Heights count from the top face of a round iron boss.

- Closes the boss on an air motor, holds the shaft's bearing down, and comes off for service.
- The boss is threaded M27 × 1 from 2.7 to 6.6 mm below its top. Above the thread is a counterbore, 28 mm in diameter and 2.4 mm deep, with its mouth opened to 28.4 mm.
- An O-ring, 25 × 1.5 mm, seals in that counterbore.
- A shim ring, 19 × 26 mm and about 0.5 mm thick, lies on the bearing's outer ring, its top at −8.6. It is picked at assembly, in steps of 0.01 mm, to take up the play. The cap must press on it when seated on the boss.
- The turning shaft, 10 mm in diameter, also ends at −8.6.
- Load: 120 N of thrust from the bearing, and leaked air at up to 7 bar.
- Wet surroundings. 1,000 a year.

Air on the 28 mm circle pushes with 0.7 × 616 = 430 N. With the thrust that makes 550 N, which is little for an M27 thread. Free-cutting steel turned from bar will do, painted outside.

The nose reaches 8.6 mm below the foot, so it meets the shim just as the foot seats. Its end is hollowed, 19 mm wide and 2 mm deep, to clear the turning shaft and the bearing's inner ring.

The O-ring sits in the thread's relief, 25.6 mm in diameter. That leaves 1.2 mm to the counterbore and squeezes the cord by 20 percent. The foot is 30 mm across and covers the 28.4 mm mouth.

The crown is rounded and has no flats. Two holes, 3 mm in diameter on a 14 mm circle, take a pin spanner.

The part in CadQuery (millimetres):

```python
"""End cap. Screws down on the dead plate's boss; its nose takes the impellers' thrust from the bearing's outer ring; two holes take a pin spanner."""

import cadquery as cq

CAP_THREAD = (27, 1)
RELIEF_W, RELIEF_DEPTH = 2, 0.7         # groove in which a fine thread ends
ARM_TOP = 19.5
DRIVE_PLATE_T = 14.5
BODY_H = 36
DEAD_PLATE_T = 11
GASKET_T = 0.05
BODY_Z = ARM_TOP + DRIVE_PLATE_T + GASKET_T
DEAD_Z = BODY_Z + BODY_H + GASKET_T
DEAD_BEARING = (10, 15.1, 26, 8)
SHIM_T = 0.5
DEAD_BEARING_Z = 79
TOP_BOSS_H = 15
CAP_D, CAP_CROWN_D, CAP_H = 30, 25, 8.5
CAP_Z = DEAD_Z + DEAD_PLATE_T + TOP_BOSS_H
SPANNER_CIRCLE, SPANNER_HOLE, CAP_RECESS = 14, (3, 3), (19, 2)
CAP_NOSE = CAP_Z - DEAD_BEARING_Z - DEAD_BEARING[3] - SHIM_T


def blind_hole(d, depth):
    """A drilled hole down from z = 0 with its point."""
    r = d / 2
    return (
        cq.Workplane("XZ")
        .polyline([(0, 0), (r, 0), (r, -depth), (0, -depth - 0.6 * r)])
        .close()
        .revolve(360, (0, 0), (0, 1))
    )


r, thread, nose, relief = CAP_D / 2, CAP_THREAD[0] / 2, DEAD_BEARING[2] / 2 - 0.2, CAP_THREAD[0] / 2 - RELIEF_DEPTH
cap = (
    cq.Workplane("XZ")
    .polyline([(0, CAP_H), (CAP_CROWN_D / 2, CAP_H), (r, 0), (relief, 0), (relief, -RELIEF_W), (thread, -RELIEF_W),
               (thread, 2.5 - CAP_NOSE), (nose, 1.3 - CAP_NOSE), (nose, -CAP_NOSE), (0, -CAP_NOSE)])
    .close()
    .revolve(360, (0, 0), (0, 1))
    .faces(">Z").edges().fillet(3.5)
    .faces("<Z").workplane().hole(*CAP_RECESS)
)
spanner_hole = blind_hole(*SPANNER_HOLE)
for x in (-SPANNER_CIRCLE / 2, SPANNER_CIRCLE / 2):
    cap = cap.cut(spanner_hole.translate((x, 0, CAP_H)))

result = cap
```
